For a hotel floor lamp we need the opaque dome that hides two bulbs and throws their light down. Depths are from the top face of its support.

- The support is a flat steel seat, 34 mm across, under the centre. An M10 tube rises through it, and a knob clamps from above through a 13.5 mm washer.
- The lamp's earth reaches the dome through a toothed washer in the seat.
- Two bulb globes, 60 mm across, are centred 149 mm from the axis and 168 mm down. Keep 25 mm of air round them, and hide them from the side.
- A wiring housing, 100 mm across, begins 40 mm down.
- Width 380 to 500 mm, mass within 1.2 kg: the head is lifted by hand and sits high.
- Black outside.
- 1,500 a year; large press dies and moulds cannot be paid for.

Mass and tooling decide the material. A dome of this size in 0.8 mm steel would weigh about 1.9 kg. In 1.2 mm aluminium it weighs 1.0 kg, and it spins over a mandrel without a press die.

The shape is close to a half sphere: 440 mm across, 215 mm deep, with a 220 mm radius. It is widest at the rim, so it comes off the mandrel. The globes stay 31 mm from the wall, and their lowest point is 16 mm above the rim.

The crown is flattened over 36 mm to sit on the 34 mm seat, with a 10.5 mm hole for the tube. Its inside stays bare where the toothed washer makes the earth contact. The rest is painted white inside, to reflect the light, and black outside. The rim is a plain trimmed edge. Left square, its corners could cut a hand that lifts the head by the dome, so both are deburred and rounded to 0.4 mm before painting. That leaves 0.4 mm of the 1.2 mm wall flat between them.

The part in FreeCAD (millimetres):

```python
"""Shade. z = 0 is the rim and z points up; the seat's top face, from which depths are given, is at z = 213.8."""

import math

import FreeCAD as App
import Part
from FreeCAD import Vector

SHADE_D, SHADE_H, DOME_R = 440, 215, 220
SHADE_T, CROWN_D = 1.2, 36  # wall, and the flat under the knob
LAMP_HOLE = 10.5
RIM_R = 0.4  # on both corners of the rim, for the hands that lift the head


def arc_middle(top, bottom, radius):
    """Middle point of the arc of the given radius that bulges up and outwards."""
    chord = bottom - top
    sagitta = radius - math.sqrt(radius**2 - (chord.Length / 2) ** 2)
    outwards = Vector(-chord.z, 0, chord.x).normalize()
    return (top + bottom) * 0.5 + outwards * sagitta


crown, rim = Vector(CROWN_D / 2, 0, SHADE_H), Vector(SHADE_D / 2, 0, 0)
crown_in, rim_in = Vector(CROWN_D / 2, 0, SHADE_H - SHADE_T), Vector(SHADE_D / 2 - SHADE_T, 0, 0)
hole_in, hole_top = Vector(LAMP_HOLE / 2, 0, crown_in.z), Vector(LAMP_HOLE / 2, 0, SHADE_H)

profile = Part.Wire([
    Part.Arc(crown, arc_middle(crown, rim, DOME_R), rim).toShape(),
    Part.LineSegment(rim, rim_in).toShape(),
    Part.Arc(rim_in, arc_middle(crown_in, rim_in, DOME_R - SHADE_T), crown_in).toShape(),
    Part.LineSegment(crown_in, hole_in).toShape(),
    Part.LineSegment(hole_in, hole_top).toShape(),
    Part.LineSegment(hole_top, crown).toShape(),
])
shade = Part.Face(profile).revolve(Vector(0, 0, 0), Vector(0, 0, 1), 360)

rim_edges = [e for e in shade.Edges if all(abs(v.Z) < 1e-6 for v in e.Vertexes)]
shade = shade.makeFillet(RIM_R, rim_edges)

result = shade
Part.show(result)
```
